Design the bracket that holds a bevel pinion and its gearmotor under the deck of a small crawler. 300 a year.

Datum: the pinion's axis, at the point where it crosses the wheel axle. Distances run back from there.
- Two bearings 17 x 30 x 7 start at 30.5 and 44.5. The tooth force acts at 23: 600 N rated, double at peak.
- The motor's plate, 43.8 x 45, bears at 54. Its 29.95 spigot needs centring on the bearings; its four M4 screws stand at ±17.5 across and ±18.5 up.
- The motor behind the plate is 42 in diameter.
- The deck's underside is 31 above the axis. It has M4 clearance holes at ±16 across, 39 back, and ±8 across, 65 back, and 4 mm dowel holes at ±17 across, 65 back.
- Free room: 22 to the nearer side wall, 23.5 below. In front, the bevel wheel on the axle reaches 27.7 back.

It runs in a dry, sealed body.

The bevel mesh depends on where this part holds the pinion, so one bore does all the locating. It is 29.99 in diameter and 23.5 deep, cut from the motor side, and takes both bearings and the plate's spigot. A 2 mm lip with a 26 bore stops the front bearing's outer ring.

The pinion overhangs, so the front bearing carries 600 × 25 / 14 = 1,070 N at rated torque and twice that at peak. The block round the bore is 43.8 wide, which leaves 6.9 at each side and 0.1 to the nearer wall.

An 8 mm foot runs back over the motor to 71. Its underside is 23 above the axis, 2 clear of the motor. This spreads the deck screws over 26 mm of length, and takes the two dowels, 34 apart, which fix the angle.

Milled from solid 6061-T6: light, and at this volume no casting tool is needed. The bore and the plate's face are cut in one set-up, so they are square.

The part in build123d (millimetres):

```python
"""Motor bracket. The origin lies on the wheel axle, 4 beside the brief's datum: the pinion's axis is at x = -4. Back is -y, up is +z. One bore takes both bearings of the pinion and the motor plate's spigot."""

from build123d import *

PITCH = {2: 0.4, 2.5: 0.45, 3: 0.5, 4: 0.7, 5: 0.8, 6: 1, 8: 1, 10: 1, 12: 1.5, 16: 1.5, 20: 1.5, 24: 1.5}
BEARINGS = {6002: (15, 32, 9), 6801: (12, 21, 5), 6802: (15, 24, 5), 6803: (17, 26, 5), 6903: (17, 30, 7), 7900: (10, 22, 6), 7901: (12, 24, 6)}
SEATS = {number: d - 0.01 for number, (_, d, _) in BEARINGS.items()}  # M7, in aluminium
TYRE_D = 200
AXLE_Z = TYRE_D / 2
MOTOR_OFF = 4
MOTOR_FACE = 59
SHANK_SHOULDER = 30
SHIM_T = 0.5
PINION_SPACER_L = 7
PINION_BEARINGS = [SHANK_SHOULDER + SHIM_T + k * (BEARINGS[6903][2] + PINION_SPACER_L) for k in (0, 1)]
BRACKET_W, BRACKET_H, BRACKET_FRONT, BRACKET_FOOT, BRACKET_FOOT_T, BRACKET_BORE = 43.8, 45, 28.5, 71, 8, 26
MOTOR_PLATE_T = 5
BRACKET_BACK = MOTOR_FACE - MOTOR_PLATE_T
MOTOR_PLATE_SCREWS = [(x, y) for x in (-17.5, 17.5) for y in (-18.5, 18.5)]
BRACKET_SCREWS = [(s * x - MOTOR_OFF, -y) for x, y in ((16, 39), (8, 65)) for s in (-1, 1)]
BRACKET_DOWELS = [(x - MOTOR_OFF, -65) for x in (-17, 17)]
DECK_LOW = 131
Y = Vector(0, 1, 0)
Z = Vector(0, 0, 1)
UP = (Align.CENTER, Align.CENTER, Align.MIN)
CUT = Mode.SUBTRACT


def prism(plane, outline, depth, mode=Mode.ADD):
    extrude(plane * outline, amount=depth, dir=plane.z_dir, mode=mode)


def boss(points, way, d, length, mode=Mode.ADD):
    with Locations(*[Plane(origin=p, z_dir=way) for p in points]):
        Cylinder(d / 2, length, align=UP, mode=mode)


def hole(points, way, d, depth, lead=0):
    """Holes that start at the points and run along way; lead is a chamfer at the mouth."""
    boss(points, way, d, depth, CUT)
    if lead:
        with Locations(*[Plane(origin=p, z_dir=way) for p in points]):
            Cone(d / 2 + lead, d / 2, lead, align=UP, mode=CUT)


def tapped(points, way, size, depth):
    """Blind threads, with the tap drill running on for two pitches."""
    hole(points, way, size, depth)
    hole(points, way, size - PITCH[size], depth + 2 * PITCH[size])


def polygon(*corners):
    """An outline from (x, y) corners; a third number rounds that corner."""
    with BuildSketch() as outline:
        Polygon(*[c[:2] for c in corners], align=None)
        for x, y, radius in (c for c in corners if len(c) == 3):
            fillet(outline.vertices().sort_by_distance((x, y, 0))[0], radius)
    return outline.sketch


def side_plane(x):
    """Takes outlines drawn in (y, z)."""
    return Plane.YZ.offset(x)


low, roof = -BRACKET_H / 2, DECK_LOW - AXLE_Z
with BuildPart() as bracket:
    prism(side_plane(-MOTOR_OFF - BRACKET_W / 2), polygon((-BRACKET_BACK, low), (-BRACKET_FRONT, low), (-BRACKET_FRONT, roof), (-BRACKET_FOOT, roof),
                                                          (-BRACKET_FOOT, roof - BRACKET_FOOT_T), (-BRACKET_BACK, roof - BRACKET_FOOT_T)), BRACKET_W)
    hole([(-MOTOR_OFF, -BRACKET_BACK, 0)], Y, SEATS[6903], BRACKET_BACK - PINION_BEARINGS[0], 0.5)  # bearings 6903, M7
    hole([(-MOTOR_OFF, -BRACKET_BACK, 0)], Y, BRACKET_BORE, BRACKET_BACK - BRACKET_FRONT)
    tapped([(x - MOTOR_OFF, -BRACKET_BACK, z) for x, z in MOTOR_PLATE_SCREWS], Y, 4, 8.5)
    tapped([(x, y, roof) for x, y in BRACKET_SCREWS], -Z, 4, BRACKET_FOOT_T + 1.5)
    hole([(x, y, roof) for x, y in BRACKET_DOWELS], -Z, 4, BRACKET_FOOT_T, 0.3)  # dowels, H7

result = bracket.part
```
